- One of four landing legs of a drone, splayed 22.5° from upright. 400 a year.
- Measure along the leg from the skid's axis.
- Foot: a bonded socket with its floor at 16 mm and an M4 cross bolt at 33 mm, in the plane of the splay.
- Head: a clamping socket with its floor at 742.5 mm, gripping 45 mm.
- Between them, clamps slide on from the head: one for a cross tube that ties left and right legs, at 339 or 343 mm; one for the battery box at 547 mm; on two legs, one for a strut at 70 mm.
- All bores suit 25 mm tube.
- Worst load: the drone lands on one skid and pushes up with 657 N at the leg's foot. The skid may slide.
- Paving, rain and spray.

A sliding skid gives the foot no sideways support, so the splay turns the landing load into bending. It peaks at the cross tube: 657 N × 343 mm × sin 22.5° = 86 N m.

Drawn 7075-T6 tube of 25 × 1.5 mm has a section modulus of 614 mm³, which makes that 140 MPa against a yield near 500. The reserve is for landings harder than the one assumed.

Sawn to 726 mm, the tube fits between the two socket floors with half a millimetre to spare. It has a single hole, 4.2 mm, 17 mm from its lower end for the foot's bolt. Bending there is only about a tenth of the peak. Higher up it stays plain, so every clamp can slide on from the head and be set before it is tightened. The hole is drilled in a jig, and the tube is anodised black.

The part in build123d (millimetres):

```python
"""Leg. z runs up the tube from its lower end, which lies 16 mm above the skid's axis; y lies in the plane of the splay."""

import math
from build123d import *

CROSS_D = 4.2
ARM_Z = 752
PLATE_T = 2.5
HALF_GAP = 24
UNDER_Z = ARM_Z - HALF_GAP - PLATE_T
LEAD_HOLE = 6
TUBE_D = 25
TUBE_WALL = 1.5
SPLAY = 22.5
FOAM_D = 42
SKID_Z = FOAM_D / 2
LEG_L = (UNDER_Z - SKID_Z) / math.cos(math.radians(SPLAY))
TEE_FLOOR = 16
TEE_BOLT = 33
SOCKET_FLOOR = 20
X, Y, Z = Vector(1, 0, 0), Vector(0, 1, 0), Vector(0, 0, 1)


def seat(at, way):
    """A place at that point, with its z along way."""
    return Plane(at, z_dir=way).location


def spun(profile):
    """The solid that (radius, z) corners sweep round the z axis."""
    return Solid.revolve(Face(Wire.make_polygon([(r, 0, z) for r, z in profile])), 360, Axis.Z)


def hole(at, way, d, depth, lead=0, point=False):
    """A hole from that point along way, with a lead-in, and with a flat floor or a drill's point."""
    mouth = [(d / 2 + lead, 0), (d / 2, lead)] if lead else [(d / 2, 0)]
    tip = d / 2 * math.tan(math.radians(20)) * point
    add(seat(at, way) * spun([(0, 0), *mouth, (d / 2, depth), (0, depth + tip)]), mode=Mode.SUBTRACT)


LEG_TUBE_L = math.floor(LEG_L - SOCKET_FLOOR - TEE_FLOOR)
d = TUBE_D
wall = TUBE_WALL
length = LEG_TUBE_L
cross = [TEE_BOLT - TEE_FLOOR]
leads = ()
askew = ()
cross_d = CROSS_D

with BuildPart() as tube:
    with BuildSketch():
        Circle(d / 2)
        Circle(d / 2 - wall, mode=Mode.SUBTRACT)
    extrude(amount=length)
    for z, angle in [*[(z, 0) for z in cross], *askew]:
        way = Y.rotate(Axis.Z, angle)
        hole(Z * z - way * d, way, cross_d, 2 * d)
    for z, side in leads:
        hole((0, 0, z), X * side, LEAD_HOLE, d)

result = tube.part
```
